We need the soft pocket that holds a fingertip to the moving back of a therapy glove.

The datum is on the skin side of the back cloth, where it changes from curved to flat; y points to the fingertip and z away from the palm. Ahead of the datum the cloth is flat and ends in a half circle at y = 21.5. Behind it, the cloth curls down at a radius of 22 mm. It is 27 mm wide, and the pocket is overlocked to its edges.

The finger is 18 mm wide and 19 mm deep. Its tip reaches y = 17. Its underside passes through y = -4, z = -20.5 and rises at 22 degrees toward the tip. The finger enters from below at that depth.

When the glove opens the hand, the pocket lifts the fingertip with up to 6 N. It touches the skin throughout. Quantity: 120,000 a year.

A fingertip curves two ways, and a flat panel sewn round it would pucker on the most sensitive skin. So I stretch a knit-faced neoprene fabric, 1 mm thick, over a warm last and then trim it. There is no seam under the finger pad.

The inside is 18 mm wide and follows the finger: its floor rises at 22 degrees and turns up at y = 17 with a 10 mm radius. The lower side edges are rounded by 8.5 mm, almost a half circle, as a finger is.

Along its top the cloth turns outward into a flat allowance. With 18 mm of room and 1 mm of cloth on each side, 3.5 mm is left to the edge of the 27 mm back, enough for an overlock. It follows the round end too.

The mouth is trimmed at the depth where the finger enters, which leaves the joint behind it free to bend.

The model, in CadQuery:

```python
"""Tip pocket. Its origin is the datum. Bellows are clipped along the outside of the back cloth: their folds, and the necks between them that the clips hold, set the cloth's curl."""

import math
import cadquery as cq

NECK_L = 7.5
TIP_BEND, TIP_L = 37, 16  # the folds between two clips; bend is toward the palm
AXIS_H = 11.5
KNIT_T = 1.5
STRIP_T = 1
POCKET_T = 1
INSIDE = AXIS_H + STRIP_T + KNIT_T
FINGER_W, FINGER_H = 18, 19  # inside the pockets of size M
SEAM_W = 3.5  # their allowances lie flat on the backing's edges, and the two are overlocked together
POCKET_DEPTH, POCKET_MOUTH, POCKET_TIP, POCKET_RISE = 20.5, 23, 17, 22  # from the datum: down and back to its mouth, and on to its end; its floor's slope


def reach(bend, length, depth):
    """From a neck to the corner that a group makes at a depth under its necks."""
    turn = math.radians(bend)
    return NECK_L / 2 + (length / turn - depth) * math.tan(turn / 2)


def curl(bend, length, depth):
    """The radius of the arc that passes at a depth under both necks of a group."""
    return reach(bend, length, depth) / math.tan(math.radians(bend) / 2)


def finger_last(grow):
    """The room for a digit, larger by grow all round: it stands on the pocket's floor, and its lower edges are round."""
    half, top, end = FINGER_W / 2 + grow, 2 * FINGER_H, POCKET_TIP + grow
    rise = math.radians(POCKET_RISE)
    # The floor passes through start, rises toward the fingertip and turns up at end.
    start = FINGER_H - POCKET_MOUTH
    z = lambda y: -POCKET_DEPTH + (y - start) * math.tan(rise) - grow / math.cos(rise)
    return (
        cq.Workplane("YZ", origin=(-half, 0, 0))
        .polyline([(-top, z(-top)), (end, z(end)), (end, top), (-top, top)])
        .close()
        .extrude(2 * half)
        .edges("|X").edges(">Y").edges("<Z")
        .fillet(half + 1)
        .edges("(<X or >X) exc (<Y or >Z)")
        .fillet(half - 0.5)
    )


def below_backing(gap):
    """All that lies more than gap under the backing of a pouch."""
    far = 4 * FINGER_H
    radius = curl(TIP_BEND, TIP_L, INSIDE) - gap
    return (
        cq.Workplane("YZ", origin=(-far, 0, 0))
        .polyline([(-radius, -gap), (-radius, -far), (far, -far), (far, -gap)])
        .close()
        .extrude(2 * far)
        .edges("|X").edges("<Y").edges(">Z")
        .fillet(radius)
    )


def outside_finger(grow):
    """All that lies more than grow away from a pouch's backing and from the finger in it."""
    below, room = below_backing(grow), finger_last(grow)
    part = below.cut(room)
    if not grow:
        skins = below.shells().val(), room.shells().val()

        def on_lip(edge):
            middle = cq.Vertex.makeVertex(*edge.positionAt(0.5).toTuple())
            return all(middle.distance(skin) < 1e-3 for skin in skins)

        part = part.edges().filter(on_lip).fillet(POCKET_T)
    return part


half = FINGER_W / 2 + POCKET_T + SEAM_W  # half the width of a backing with its allowances
rear, front = -POCKET_MOUTH - 1, POCKET_TIP + POCKET_T + SEAM_W
radius = half - 0.02
inner, outer = (outside_finger(grow) for grow in (0, POCKET_T))

result = (
    cq.Workplane("XY")
    .moveTo(half, rear)
    .lineTo(half, front - radius)
    .tangentArcPoint((half - radius, front), relative=False)
    .lineTo(radius - half, front)
    .tangentArcPoint((-half, front - radius), relative=False)
    .lineTo(-half, rear)
    .close()
    .extrude(-POCKET_DEPTH)
    .intersect(inner)
    .cut(outer)
)
```
